On the turret of a welding robot, a corrugated conduit and a bundle of welding supply lines need a fixed point that takes their pull. Both end in M32 fittings that pass through an upright face, with their axes 48 mm and 104 mm above a flat seat; the largest nut or hexagon is 40 mm across flats. The seat has two M6 threads, 26 mm apart, on a line 28 mm from the fittings' face. Allow for a 200 N tug on the upper fitting, square to the face. Spatter and dust are normal there. 400 a year.

An upright face on a flat seat is an angle, so I cut it from S235 sheet by laser and bend it once. Both 32.5 mm holes and the screw holes come with the outline.

The weakest section is across the lower hole, where 52 − 32.5 = 19.5 mm of width is left. A 200 N tug acts 56 mm above it: 11,200 / (19.5 × 6² / 6) = 96 MPa in 6 mm sheet. In 4 mm it would be 215 MPa, too near yield.

The 52 mm width covers the 40 mm hexagon, which is 46 across its corners. The wall is 132 mm high and leaves 12 mm above the upper hole. The inside radius of the bend is 8 mm, so the foot is flat from 14 mm on, and the screw heads at 28 mm sit clear of it. The foot is 42 mm long. Tumbling takes off the edges that leads and hands would meet, and black powder coating keeps rust away.

The model, in OpenSCAD:

```openscad
// Conduit bracket.

$fn = 96;

eps = 0.01;
CLEAR = 6.6;  // M6
CONDUIT_SCREWS = [[-13, 28], [13, 28]];
BRACKET_T = 6;
BRACKET_R = 8;
FITTING_HOLE = 32.5;
width = 52;
foot = 42;
height = 132;
holes = [48, 104];  // heights of the conduit and of the supply lines
BRACKET_BEND = BRACKET_T + BRACKET_R;

// Points of an arc about the centre of the bend.
function bend_arc(r, start, end, steps = $fn / 4) = [
    for (i = [0 : steps])
        let (a = start + (end - start) * i / steps)
            [BRACKET_BEND + r * cos(a), BRACKET_BEND + r * sin(a)]
];

// The bent plate from the side: foot along x, wall along y.
module side_profile() {
    polygon(concat(
        [[foot, 0], [foot, BRACKET_T]],
        bend_arc(BRACKET_R, 270, 180),
        [[BRACKET_T, height], [0, height]],
        bend_arc(BRACKET_BEND, 180, 270)
    ));
}

difference() {
    rotate([90, 0, 90])
        linear_extrude(width, center = true)
            side_profile();

    // screw holes in the foot
    for (p = CONDUIT_SCREWS)
        translate([p[0], p[1], -eps])
            cylinder(d = CLEAR, h = BRACKET_T + 2 * eps);

    // fitting holes in the wall
    for (z = holes)
        translate([0, -eps, z])
            rotate([-90, 0, 0])
                cylinder(d = FITTING_HOLE, h = BRACKET_T + 2 * eps);
}
```
